Four hundred hollow shafts a year carry the rotor of a robot joint's motor at 3,030 rpm and drive its reducer with up to 2.25 N m, round a 17 mm cable tube that turns separately. With heights from the joint's mounting face, positive toward the output, the shaft meets 25 × 37 × 7 bearings at −0.5 to +6.5 and −32.9 to −25.9, a rotor of 40 mm bore from −23.5 to −4.5, and a wave generator of 25 mm bore with one flat, up to +38, held by a DIN 471 circlip. A 24 mm seal runs at about +43.6 in grease; at the rear a brake hub, 25 mm in bore with one flat, ends at −42.5 and is clamped by an M22 × 0.5 nut.

Torque hardly matters: 2.25 N m on a 25 mm shaft with a 19 mm bore gives about 1 MPa. The seal and the bearings decide the material. I turn the shaft from heat-treated 42CrMo4, harden the seal's land by induction and grind it with the journals and hub seats.

The 19 mm bore leaves 1 mm all round the cable tube. The journals are 25.01 mm for a light press fit, and the hub seats 24.98 mm so that wave generator and brake slide off for repair. The rotor is bonded on a 39.95 mm seat against a 42 mm shoulder.

Each hub has one flat, 0.4 mm deep, which spares the thin wall a keyway. The seal's land is 3.9 mm long, with the lip near its middle. The thinnest place is the thread's relief, 21.2 mm over the 19 mm bore: a 1.1 mm wall. It lies behind the brake, so it carries the nut's clamping force but no drive torque.

The part in build123d (millimetres):

```python
"""Input shaft 25."""

from collections import namedtuple
from functools import cache
from build123d import *

GLUE_PLAY = 0.05
SEAT_PLAY = 0.02
LEAD = 0.5
OUTPUT_FACE = 6
OUTPUT_T = 11
CONES = 8
POST_H = 6
BOARD_T = 1.6
HOUSING_WALL = 4
BOARD_ROOM = 1
GEAR_PILOT = 1.5
HUB_FLAT = 0.4
CAM_FLAT_L = 10
LAND_L = 3.9
SPRING_H = 1.6
NUT_THREAD_L = 4
NUT_PILOT = 2
RELIEF_W = 1
RELIEF_DEEP = 0.4
TUBE_WALL = 1.5
TUBE_BEARING_W = 4
HUB_BOSS = 4.5
TRACK_T, TRACK_GAP = 1.6, 1.4  # a magnet ring lies so far from the board, 0.4 over its sensor
Circlip = namedtuple("Circlip", "t groove slot lug back hole wide gap room")  # to DIN 471


class Drive:
    """One size of joint module. z runs toward the output, from the face that seats in the casting."""

    def __init__(self, **sizes):
        self.__dict__.update(sizes)
        self.journal, self.bearing_d, self.bearing_w = self.bearing
        self.housing_d, self.shelf = self.stator_d + 2 * HOUSING_WALL, 2 * self.m  # the pilot, and the casting's shelf round it
        self.board_d, self.sleeve_bore = self.housing_d - 2 * BOARD_ROOM, self.stator_d + 1.4
        self.spigot_top = self.flange_t + GEAR_PILOT
        self.race_top = self.flange_t + self.brim + self.race
        self.spline_top = self.race_top + 1 + self.spline_h
        self.face = self.spline_top + OUTPUT_T
        self.seat = OUTPUT_FACE - self.face  # the mounting face, from the middle of the rubber ring that seals the joint
        self.front = self.spigot_top - 1 - self.bearing_w  # inner face of the housing's front wall
        self.stack_top = self.front - 1 - self.coil
        self.rear = self.stack_top - self.stack - self.coil - 1
        self.rear_bearing = self.rear + SPRING_H - self.bearing_w  # its face toward the wave spring
        self.back = self.rear - self.rear_t
        self.brake_end = self.back - self.brake_h
        self.board_z = self.brake_end - POST_H
        self.motor_track, self.output_track = self.board_z + TRACK_GAP, self.board_z - BOARD_T - TRACK_GAP  # faces of the two magnet rings
        self.tube_bearing_z = self.motor_track + TRACK_T
        self.nut_floor = self.tube_bearing_z + TUBE_BEARING_W
        self.nut_face = self.nut_floor + NUT_THREAD_L + NUT_PILOT
        self.tube_end = self.output_track - TRACK_T - 1.4 - HUB_BOSS
        self.tube_bore = self.tube_d - 2 * TUBE_WALL
        self.nose_d, self.flat = self.journal - 1, self.journal / 2 - HUB_FLAT
        self.cam_floor, self.land = self.spline_top - 2.2 - self.circlip.slot, self.spline_top + 0.3  # the circlip lies on the first, the seal's land begins at the second
        self.nose, self.tail = self.land + LAND_L, self.nut_floor + 0.5  # ends of the input shaft
        self.brim_ring = self.race_d + 2  # bore of the O-ring under the flexspline
        self.bolt_angles = [(k + 0.5) * 360 / self.bolts for k in range(self.bolts)]
        self.tie_angles = self.bolt_angles[1::4 if self.bolts % 3 else 3]  # these screws keep the module together, the others mount it
        self.mount_angles = [a for a in self.bolt_angles if a not in self.tie_angles]
        self.spline_angles = [k * 360 / self.ties for k in range(self.ties)]
        self.cone_angles = [k * 360 / CONES + 180 / self.ties for k in range(CONES)]
        self.link_angles = [(k + 0.5) * 360 / self.links for k in range(self.links)]


D25 = Drive(size=25, gear=87, rated=84, peak=157, od=110, pcd=102, bolts=12, m=4, flange_t=6, brim=3.5, race=21, race_d=88, teeth_d=63.5, spline_d=85, spline_h=10, spline_pcd=77, holes=16, ties=16, links=12,
            out_d=94, link_pcd=56, link_m=4, stator_d=75, stack=15, coil=5, gap_d=54, rotor_bore=40, bearing=(25, 37, 7), code=6805, spring_t=0.8, preload=180, circlip=Circlip(1.2, 23.9, 1.3, 4.4, 3, 2, 4, 4.2, 34.2),
            thread=22, bore=19, tube_d=17, tube_bearing=6703, seal_d=32, o_ring=66, rear_t=8, brake_d=62, brake_h=14, post_r=27, track=(19.5, 34.5), screws=(30, 40, 25, 18),
            torque=1.2, amps=(8, 15), lead_d=1.8, grams=(170, 560, 330, 170, 130, 160, 105, 95, 170, 35))


def half_section(points):
    """A face to revolve about z, through (diameter, z) corners."""
    return Face(Wire.make_polygon([(d / 2, 0, z) for d, z in points]))


def chamfered(corners):
    """(diameter, z, chamfer) corners as plain points."""
    out = []
    for k, (d, z, *edge) in enumerate(corners):
        for other in (corners[k - 1], corners[(k + 1) % len(corners)]) if edge else ():
            way = Vector((other[0] - d) / 2, other[1] - z).normalized() * edge[0]
            out.append((round(d + 2 * way.X, 3), round(z + way.Y, 3)))
        out += [] if edge else [(d, z)]
    return out


def ring_section(bore, outside, low, high, edge=0):
    corner = (edge,) if edge else ()
    return half_section(chamfered([(bore, low, *corner), (outside, low, *corner), (outside, high, *corner), (bore, high, *corner)]))


def shaft_profile(d, stock=0):
    """With stock: as turned, before the k5 journals, the hub seats and the seal's hardened land are ground."""
    journal, hub, land = (size + 2 * stock for size in (d.journal + 0.01, d.journal - SEAT_PLAY, d.nose_d))
    shoulder, seat, rear, root = d.journal + 2.5, d.rotor_bore - GLUE_PLAY, d.rear_bearing + d.bearing_w, d.tail + NUT_THREAD_L
    rotor_top, rotor_end = d.stack_top + 2, d.stack_top - d.stack - 2
    return chamfered([(d.bore, d.nose, 0.3), (land, d.nose, 0.4 + stock), (land, d.land), (hub, d.spline_top - 0.5), (hub, d.spigot_top), (journal, d.spigot_top - 1),
                      (journal, d.front), (shoulder, d.front), (shoulder, d.front - 1), (d.rotor_bore + 2, d.front - 1), (d.rotor_bore + 2, rotor_top), (seat, rotor_top), (seat, rotor_end, LEAD),
                      (shoulder, rotor_end), (shoulder, rear), (journal, rear), (journal, d.rear_bearing), (hub, d.rear_bearing - 1), (hub, root, 0.2 + stock),
                      (d.thread, root), (d.thread, d.tail, 0.4), (d.bore, d.tail, 0.3)])


def shaft_grooves(d):
    """The circlip's groove and the thread's relief: (diameter, lower side, width)."""
    return (d.circlip.groove, d.cam_floor, d.circlip.slot), (d.thread - 2 * RELIEF_DEEP, d.tail + NUT_THREAD_L - RELIEF_W, RELIEF_W)


def shaft_flats(d):
    """Where the flats for the wave generator and for the brake's hub begin and end."""
    return (d.cam_floor - CAM_FLAT_L, d.land), (d.tail + NUT_THREAD_L, d.rear_bearing - 1.5)


def flat_block(x, low, high, wide):
    return Solid.make_box(1, wide, high - low, Plane((x, -wide / 2, low)))


@cache
def make_input_shaft(d):
    with BuildPart() as shaft:
        revolve(half_section(shaft_profile(d)), Axis.Z)
        for floor, low, wide in shaft_grooves(d):
            revolve(ring_section(floor, d.journal + 1, low, low + wide), Axis.Z, mode=Mode.SUBTRACT)
        add([flat_block(d.flat, *span, d.journal) for span in shaft_flats(d)], mode=Mode.SUBTRACT)
    return shaft.part


result = make_input_shaft(D25)
```
